On a mine drone a stick-shaped radio rides beside a rear arm, clear of the housing. This piece holds it there.

Origin on the underside of the arm's deck, midway between two bolts; x along the arm, y toward the radio, z up.
- M3 bolts come down through the deck at x ±20, y 0, and take lock nuts below.
- The arm's side wall lies between y = 13.4 and 18.1 and hangs to z = -13.5. It cannot be drilled.
- Radio: 14 mm wide, 12 mm high, 56 mm long, about 10 g with its light. Its axis runs along x at y = 28, z about -8.5. It slides in from one end and is then glued.
- Shocks of 100 m/s²; the odd snag by hand.
- The same piece serves both sides of the drone.
- Damp and dust. 40 a year.

The wall stands between the bolts and the radio, so the piece has to duck under it. That hook shape, with a closed sleeve at its end, suits powder printing in PA12.

A 2 mm ear lies flat under the deck, with 3.4 mm holes at the two bolts. From it a strap 22 mm wide and 2 mm thick drops inside the wall and passes beneath it with 0.45 mm to spare. A 2 mm triangular rib braces the drop, which would otherwise flex when someone catches the radio. The shock load is small: 0.01 kg x 100 m/s² = 1 N.

The sleeve is 30 mm long with 1.2 mm walls. Its opening is 14.5 x 12.5 mm, so the radio slides in with room for glue, and 0.4 mm chamfers at both ends guide it. The piece is alike fore and aft, so turning it round makes it fit the opposite arm.

CAD program (FreeCAD, mm):

```python
"""Radio holder."""

import math
import FreeCAD as App
import Part
from FreeCAD import Vector

MOTOR_X, MOTOR_Y = 170, 150
WALL = 1.2
PLAY = 0.3
M3_LOOSE = 3.4  # printed pieces
LEAD_IN = 0.4
ARM_L = math.hypot(MOTOR_X, MOTOR_Y)
ARM_ROOT_W, ARM_TIP_W = 44, 28
ARM_TAPER_FROM = 56
CHORD_T, CHORD_ROOT_W, CHORD_TIP_W = 2.5, 6.5, 2  # the deck is as thick as its chords
TRUSS_END = 215
STRUT_BOLT_U, HOLDER_BOLT_U = 171, 131
RADIO_W = 14
RADIO_H = 12
RADIO_V = 28
RADIO_Z = -11
HOLDER_L, HOLDER_EAR_T, HOLDER_STRAP_W, RADIO_PLAY = 30, 2, 22, 0.5


def arm_half(u):
    return (ARM_ROOT_W + (ARM_TIP_W - ARM_ROOT_W) * (u - ARM_TAPER_FROM) / (ARM_L - ARM_TAPER_FROM)) / 2


def arm_inside(u):
    """Half the width between the arm's walls."""
    return arm_half(u) - CHORD_ROOT_W - (CHORD_TIP_W - CHORD_ROOT_W) * (u - ARM_TAPER_FROM) / (TRUSS_END - ARM_TAPER_FROM)


def mirrored(half):
    """A closed outline from its right half."""
    return [*half, *[(-x, y) for x, y in reversed(half)]]


def prism(points, direction):
    """A closed outline, extruded."""
    return Part.Face(Part.makePolygon([*points, points[0]])).extrude(direction)


def yz_prism(points, width):
    """An outline of (y, z) points, extruded along x and centred on x = 0."""
    return prism([Vector(-width / 2, y, z) for y, z in points], Vector(width, 0, 0))


def rounded_bar(length, w, h, radius, y, z):
    """A bar along x with rounded corners, centred on (0, y, z)."""
    bar = Part.makeBox(length, w, h, Vector(-length / 2, y - w / 2, z - h / 2))
    along_x = [e for e in bar.Edges if abs(e.tangentAt(e.FirstParameter).x) > 0.9]
    return bar.makeFillet(radius, along_x)


def make_radio_holder():
    """Its ear is bolted under the arm's deck, at z = 0; a ribbed strap passes under the wall to the sleeve."""
    pitch, riser, middle = STRUT_BOLT_U - HOLDER_BOLT_U, arm_inside(STRUT_BOLT_U) - PLAY, RADIO_Z + CHORD_T
    floor = middle - (RADIO_H + RADIO_PLAY) / 2 - WALL

    opening = rounded_bar(2 * pitch, RADIO_W + RADIO_PLAY, RADIO_H + RADIO_PLAY, 2, RADIO_V, middle)
    sleeve = rounded_bar(HOLDER_L, RADIO_W + RADIO_PLAY + 2 * WALL, RADIO_H + RADIO_PLAY + 2 * WALL, 2 + WALL, RADIO_V, middle)
    sleeve = sleeve.cut(opening)
    # only the two end faces have an inner wire
    rims = [e for f in sleeve.Faces if len(f.Wires) == 2
            for w in f.Wires if not w.isSame(f.OuterWire) for e in w.Edges]
    sleeve = sleeve.makeChamfer(LEAD_IN, rims)

    outline = mirrored([(pitch / 2 + 5, -5), (pitch / 2 + 5, 5), (HOLDER_STRAP_W / 2, riser)])
    ear = prism([Vector(x, y, 0) for x, y in outline], Vector(0, 0, -HOLDER_EAR_T))
    for x in (-pitch / 2, pitch / 2):
        ear = ear.cut(Part.makeCylinder(M3_LOOSE / 2, HOLDER_EAR_T + 2, Vector(x, 0, -HOLDER_EAR_T - 1)))

    strap = yz_prism([(riser - HOLDER_EAR_T, 0), (riser - HOLDER_EAR_T, floor), (RADIO_V, floor), (RADIO_V, floor + HOLDER_EAR_T), (riser, floor + HOLDER_EAR_T), (riser, 0)], HOLDER_STRAP_W)
    rib = yz_prism([(-5, -HOLDER_EAR_T), (riser - HOLDER_EAR_T, floor), (riser - HOLDER_EAR_T, -HOLDER_EAR_T)], HOLDER_EAR_T)

    holder = sleeve.multiFuse([ear, strap, rib]).removeSplitter()
    return holder.cut(opening).removeSplitter()


result = make_radio_holder()
Part.show(result)
```
